The weight of a forklift's side-shifting boom hangs on a small rocker. One pin connects the two, and it turns with the rocker by less than half a degree each way.

- Rocker: a plate 25 mm thick, reamed to 24 mm. The pin must be clamped firmly to it, by an M24 x 1.5 nut 21.5 mm high.
- Boom lug: behind the rocker, 25 mm thick, with a greaseless bush of 35 mm bore. The bush's 2 mm flange, 47 mm across, lies between lug and rocker.
- The lug must stay on the pin, with 0.3 to 1 mm of end play.
- Behind the lug there is a pocket 9 mm deep and 51 mm wide.
- Load: 19.8 kN downward, 27.7 kN with shocks.
- It is put together on a bench.
- 120 a year.

Two diameters follow from the neighbours: a 34.96 mm journal for the bush and a 24 mm shank for the rocker. The step between them is useful. The nut draws it against the rocker, so pin and rocker act as one piece.

With shocks the load acts 14.5 mm from that step, the distance to the lug's middle: 27.7 x 14.5 = 400 N m. If the nut came loose, the 24 mm shank alone would see 296 MPa. Tempered 42CrMo4 stands that, which a mild steel might not. The bush sees about 33 MPa.

The journal is 27.5 mm long, for 27 mm of lug and flange, so the end play is 0.5 mm. It is ground to spare the bush's lining. A head of 47 x 6 mm keeps the lug on and fits the pocket. The shank is 49.5 mm long and stands 3 mm out of the nut.

The head is plain and has no flats, so it must be gripped in a clamp while the nut is tightened.

CAD program (FreeCAD, mm):

```python
"""Rocker pin. Its nut draws the journal's shoulder against the rocker; Z runs forward from there."""

import FreeCAD as App
import Part
from FreeCAD import Vector

FINE = 1.5
CAM_STUD = 24
CAM_STUD_L = 49.5
BOOM_X = 2170
BOOM_PLATE = 25
ROCKER_X = BOOM_X + 4
ROCKER_END_PLAY = 0.5
ROCKER_BUSH_D = 35
ROCKER_BUSH_WALL = 2
ROCKER_FLANGE = 47
ROCKER_HEAD_T = 6
ROCKER_JOURNAL = ROCKER_BUSH_D - 0.04
CAM_LUG_X = ROCKER_X - ROCKER_BUSH_WALL - BOOM_PLATE


def turned(*profile):
    """A body of revolution about Z through (diameter, z)."""
    points = [Vector(d / 2, 0, z) for d, z in profile]
    face = Part.Face(Part.makePolygon(points + points[:1]))
    return face.revolve(Vector(0, 0, 0), Vector(0, 0, 1), 360)


neck = CAM_LUG_X - ROCKER_END_PLAY - ROCKER_X
back = neck - ROCKER_HEAD_T
result = turned((0, back), (ROCKER_FLANGE - 2, back), (ROCKER_FLANGE, back + 1), (ROCKER_FLANGE, neck), (ROCKER_JOURNAL, neck), (ROCKER_JOURNAL, -0.5), (ROCKER_JOURNAL - 1, 0),
                (CAM_STUD, 0), (CAM_STUD, CAM_STUD_L - FINE), (CAM_STUD - 2 * FINE, CAM_STUD_L), (0, CAM_STUD_L))

Part.show(result)
```
